Ten bolts hold the two frame plates of our 600 kN ironworker together, and we need 2,000 a year. Each plate is 31.75 mm thick and they stand 52 mm apart, 115.5 mm over both. The holes are 30 mm, in line through the plates and, at eight bolts, a guide block; the other two pass loose spacers. In the plates the holes have a 1 mm chamfer at the front, which in the front plate clears the fillet under a bolt's head.

The bolts also keep the plates and blocks in place sideways. A full notch pushes one guide block sideways with 600 kN × 263 / 613 = 257 kN, and two bolts carry that block.

An M24 nut, 21.5 high, closes each bolt at the rear on a 4 mm washer. It is tightened to 500 N m, and the fitter must be able to hold the bolt from the same side. I estimate 160 kN of pull in the worst bolt during the largest cut, still to be tested.

There is room for 50 mm across and 12 high in front, and for 46 mm behind.

This bolt both clamps and locates, so its shank is turned to 29.96 mm for the 30 mm holes. If friction gave nothing, two bolts with two shear planes each would carry 257,000 / (4 × 705) = 91 N/mm².

The shank stops 4 mm short of the rear face. The nut therefore clamps the plates and not the shoulder.

The weakest section is the 19.6 mm relief before the thread: 160,000 / 302 = 530 N/mm². That calls for 42CrMo4, bought quenched and tempered, with about 650 at yield. The relief's corners have R1.5, because the pull rises with each cut.

The head is a plain disc, 48 across and 10 high, which fits the room in front. It gives no grip, so a 17 mm hexagon, 14 long, is milled beyond the thread. At 19.6 over its corners it passes through the M24 nut. The bolt's end stands 44 mm behind the plate.

The model, in OpenSCAD:

```openscad
// Tie bolt.

$fn = 96;

T32 = 31.75;
PITCH = 3;  // M24
THREAD_RELIEF = [19.6, 6];  // DIN 76 diameter, width
INNER = 26;  // half the gap between the plates
FACE = INNER + T32;
TIE_D = 30;
TIE_HEAD = 48;
TIE_THREAD = [24, 4 - 2 * FACE, -30 - 2 * FACE];  // size, shoulder, tip
TIE_ROOT_R = 1.5;  // corners of the thread's relief; the nuts are tightened to 500 N m
TIE_HEXAGON = [17, 14];  // beyond the tip, for the spanner that holds the bolt: flats, length

function polar(radius, angle, about = [0, 0]) =
    about + radius * [cos(angle), sin(angle)];

// Points of a quarter arc that starts at an angle.
function arc(radius, start, about) =
    [for (k = [0 : $fn / 4]) polar(radius, start + 360 * k / $fn, about)];

module hexagon(flats) {
    circle(r = flats / sqrt(3), $fn = 6);
}

// Profile of a screw thread from its relief at a shoulder to the axis at its chamfered tip.
function threaded_end(size, shoulder, tip, corner) =
    let (neck = THREAD_RELIEF[0], start = shoulder - THREAD_RELIEF[1], edge = 0.8 * PITCH)
    concat(
        arc(corner, 90, [neck / 2 + corner, shoulder - corner]),
        arc(corner, 180, [neck / 2 + corner, start + corner]),
        [[size / 2, start], [size / 2, tip + edge], [size / 2 - edge, tip], [0, tip]]
    );

module tie_bolt() {
    head = TIE_HEAD / 2;
    fit = (TIE_D - 0.04) / 2;
    fit_r = 0.8;  // fillet under the head
    shoulder = TIE_THREAD[1];
    tip = TIE_THREAD[2];
    flats = TIE_HEXAGON[0];
    length = TIE_HEXAGON[1];

    union() {
        rotate_extrude()
            polygon(concat(
                [[0, 10], [head - 2, 10], [head, 8], [head, 0]],
                arc(fit_r, 90, [fit + fit_r, -fit_r]),
                [[fit, shoulder + 3], [fit - 1, shoulder]],
                threaded_end(TIE_THREAD[0], shoulder, tip, TIE_ROOT_R)
            ));
        translate([0, 0, tip])
            mirror([0, 0, 1])
                linear_extrude(length)
                    hexagon(flats);
    }
}

tie_bolt();
```
